The bed guides a coater's table. x runs from its left end, y from its middle, z from the deck.

- **Rails:** two, 15 wide, 520 long from x 39, at y ±34, on z 10; M3 at 40 pitch. Their inner edges need a straight stop.
- **Ball screw:** axis z 35. Its support stands on z 10, x 8 to 33, 60 wide; M6 at x 14, 27, y ±23. The nut is greased from behind at x 543, z 45.
- **Deck:** M5 at x 24.5, 199.5, 374.5, 549.5, y ±50; 6 mm dowels at (100, -50), (340, -50).
- **Moving past:** rail blocks out to y ±50, 4 above the rails' foot; carriage arms to y ±56; wings above z 72.
- **Ends:** plates at x 0 and 574, M4.
- **Cover pillars:** M4, x 8, 566, y ±42.
- **Sensors:** rear side, z 53, adjustable along x.

The drive peaks at 2,050 N. Ink may drip. 60 a year.

Milled from solid, this trough would start as 13 kg of bar and end at 3.5 kg. An extrusion in 6063-T6 has the shape already, so only the underside, seats, the ribs' outer edges, ends and holes are machined. It is anodised against ink.

The section is 135 x 63 mm. Its walls stand 57 mm from the middle and clear the carriage arms by 1 mm. The 10 mm floor takes counterbores 5 mm deep, so the M5 heads lie flush; standing proud, they would hit the rail blocks. Two ribs, 2 mm high, stop the rails' inner edges. They are milled away over the first 37 mm, where the screw's support needs a flat seat. As extruded, floor and ribs may be some tenths of a millimetre off straight, too much for the rails. So the underside, the floor under the rails and the ribs' outer edges are milled to size, and the extrusion needs 1 mm extra on each.

One dowel has a round hole, the other a slot 8 mm long, so their spacing need not match exactly. If the round hole alone took the drive's peak, it would bear 2,050 / (6 x 9.5) = 36 MPa.

Slots along the walls hold M3 square nuts, on which the sensors slide. The walls are 10.5 mm thick and take the end plates' M4 threads beside these slots.

The part in CadQuery (millimetres):

```python
"""Bed."""

import math
import cadquery as cq


def both(*sizes):
    """Each size to either side of the middle."""
    return sorted(side * size for size in sizes for side in (-1, 1))


def row(pitch, count, middle=0):
    """Evenly spaced places about a middle."""
    return [middle + pitch * (k - (count - 1) / 2) for k in range(count)]


def grid(xs, ys):
    """Every point that these coordinates give."""
    return [(x, y) for x in xs for y in ys]


PITCH = {3: 0.5, 4: 0.7, 5: 0.8, 6: 1, 8: 1.25}
CLEARANCE = {3: 3.4, 4: 4.5, 5: 5.5, 6: 6.6, 8: 9}
COUNTERBORE = {3: 6.5, 4: 8, 5: 9.5, 6: 11}
DOWEL_D = 6
DOWEL_SLOT_L = 8  # of each pair of dowels, the second stands in a slot, so that their distance need not match
LEAD_IN = 0.5  # chamfer at the mouth of each seat
RAIL = {"mini 9": (9, 6.5, 7.4, 20, 3, 3.5), "mini 15": (15, 10, 12.6, 40, 3, 4.5), "15": (15, 15, 11, 60, 4, 5.3)}
BED_X, BED_L, BED_W, BED_H, BED_FLOOR, BED_WALL = -275, 574, 135, 63, 10, 10.5
BED_SLOTS, BED_GROOVES = (37, 53), (10, 20, 29)  # heights along both sides
BED_SLOT_LIP = 1.8
BED_SCREWS = row(175, 4, BED_L / 2), both(50)
BED_DOWELS = (100, 340), BED_SCREWS[1][0]
BED_TROUGH, BED_RIB_H, BK_SEAT = (32, 2), 2, (37, 72, 8)  # under the screw; the rails' datum ribs; length, width, corner
BED_END_SCREWS = both((BED_W - BED_WALL) / 2), (15, 45)
BED_RAIL_X, BED_RAIL_Y, BED_RAIL_L = 299, 34, 520
BED_AXIS = BED_FLOOR + 25  # height of the ball screw, on a BK12 support
BED_SHOULDER = 35
BK_SCREWS = row(13, 2, BED_SHOULDER - 14.5), both(23)  # BK12: 46 x 13
BED_COVER_SCREWS = (8, BED_L - 8), both(42)
CARRIAGE_L = 140
BED_NUT = (28, 50, 48, 40, 38, 5)  # ball nut 16: body, length, flange, across its flats, bolt circle, screw
NUT_FLANGE_T = 10
NIPPLE_ANGLE = 22.5
NIPPLE_H = 3
GREASE_HOLE_D = 6.6
TABLE_X = 193


def tap(m, engaged):
    """Blind tapped hole along x for a screw that goes in so far: the thread runs on 1.5 pitches, the drill 2 more."""
    core, thread = (m - PITCH[m]) / 2, engaged + 1.5 * PITCH[m]
    deep = thread + 2 * PITCH[m]
    outline = [(0, 0), (0, m / 2), (thread, m / 2), (thread, core), (deep, core), (deep + 0.6 * core, 0)]
    return cq.Workplane().polyline(outline).close().revolve(360, (0, 0, 0), (1, 0, 0))


def rail_holes(size, length, middle=0):
    pitch = RAIL[size][3]
    return row(pitch, (length - 12) // pitch + 1, middle)


def nipple_rise(nut):
    """How far a ball nut's grease nipple opens off the middle plane between its flats."""
    return round((nut[2] / 2 + NIPPLE_H - 0.5) * math.sin(math.radians(NIPPLE_ANGLE)))


def trough(width, floor, corner):
    """The space of a trough along the whole bed, open at the top."""
    return (
        cq.Workplane(origin=(0, 0, floor))
        .box(BED_L, width, BED_H, centered=(False, True, False))
        .edges("|X")
        .fillet(corner)
    )


def bed_profile():
    """A trough with two datum ribs on its floor, and two slots for M3 square nuts in each side."""
    side = BED_W / 2
    ribs = cq.Workplane(origin=(0, 0, BED_FLOOR)).box(
        BED_L, 2 * BED_RAIL_Y - RAIL["mini 15"][0], BED_RIB_H, centered=(False, True, False)
    )
    return (
        cq.Workplane()
        .box(BED_L, BED_W, BED_H, centered=(False, True, False))
        .edges("|X and >Z")
        .fillet(5)
        .cut(trough(BED_W - 2 * BED_WALL, BED_FLOOR, 1.5))
        .union(ribs)
        .cut(trough(BED_TROUGH[0], BED_FLOOR - BED_TROUGH[1], 2))
        .copyWorkplane(cq.Workplane("YZ"))
        .pushPoints(grid(both(side), BED_SLOTS))
        .rect(4 * BED_SLOT_LIP, CLEARANCE[3])
        .cutBlind(BED_L)
        .pushPoints(grid(both(side - BED_SLOT_LIP - 2), BED_SLOTS))
        .rect(4, 6)
        .cutBlind(BED_L)
        .pushPoints(grid(both(side), BED_GROOVES))
        .rect(2, 2)
        .cutBlind(BED_L)
    )


def support_seat():
    """Where the bed's ribs are milled away under the ball screw's fixed support."""
    length, width, corner = BK_SEAT
    overall = length + corner + 2
    return (
        cq.Workplane(origin=(length - overall / 2, 0, BED_FLOOR))
        .box(overall, width, BED_RIB_H, centered=(True, True, False))
        .edges("|Z")
        .fillet(corner)
    )


first, second = [(x, BED_DOWELS[1]) for x in BED_DOWELS[0]]
slot_lead_in = (
    cq.Workplane(origin=(*second, BED_FLOOR - LEAD_IN))
    .slot2D(DOWEL_SLOT_L, DOWEL_D)
    .extrude(LEAD_IN, taper=-45)
)

bed = (
    bed_profile()
    .cut(support_seat())
    .copyWorkplane(cq.Workplane(origin=(0, 0, BED_FLOOR)))
    .pushPoints(grid(*BED_SCREWS))
    .cboreHole(CLEARANCE[5], COUNTERBORE[5], 5, BED_FLOOR)
    .pushPoints([first])
    .cskHole(DOWEL_D, DOWEL_D + 2 * LEAD_IN, 90, BED_FLOOR)
    .pushPoints([second])
    .slot2D(DOWEL_SLOT_L, DOWEL_D)
    .cutBlind(-BED_FLOOR)
    .cut(slot_lead_in)
    .pushPoints(grid(rail_holes("mini 15", BED_RAIL_L, BED_RAIL_X), both(BED_RAIL_Y)))
    .hole(3, BED_FLOOR)  # M3
    .pushPoints(grid(*BK_SCREWS))
    .hole(6, BED_FLOOR)  # M6
    .pushPoints(grid(*BED_COVER_SCREWS))
    .hole(4, BED_FLOOR)  # M4
)

end_tap = tap(4, 10.5)
for y, z in grid(*BED_END_SCREWS):
    hole = end_tap.translate((0, y, z))
    bed = bed.cut(hole).cut(hole.mirror("YZ", (BED_L / 2, 0, 0)))

bed = (
    bed.copyWorkplane(cq.Workplane("XZ", origin=(0, BED_W / 2, 0)))
    .pushPoints([(TABLE_X - BED_X + (CARRIAGE_L + NUT_FLANGE_T) / 2, BED_AXIS + nipple_rise(BED_NUT))])
    .circle(GREASE_HOLE_D / 2)
    .cutBlind(BED_WALL)
)

result = bed
```
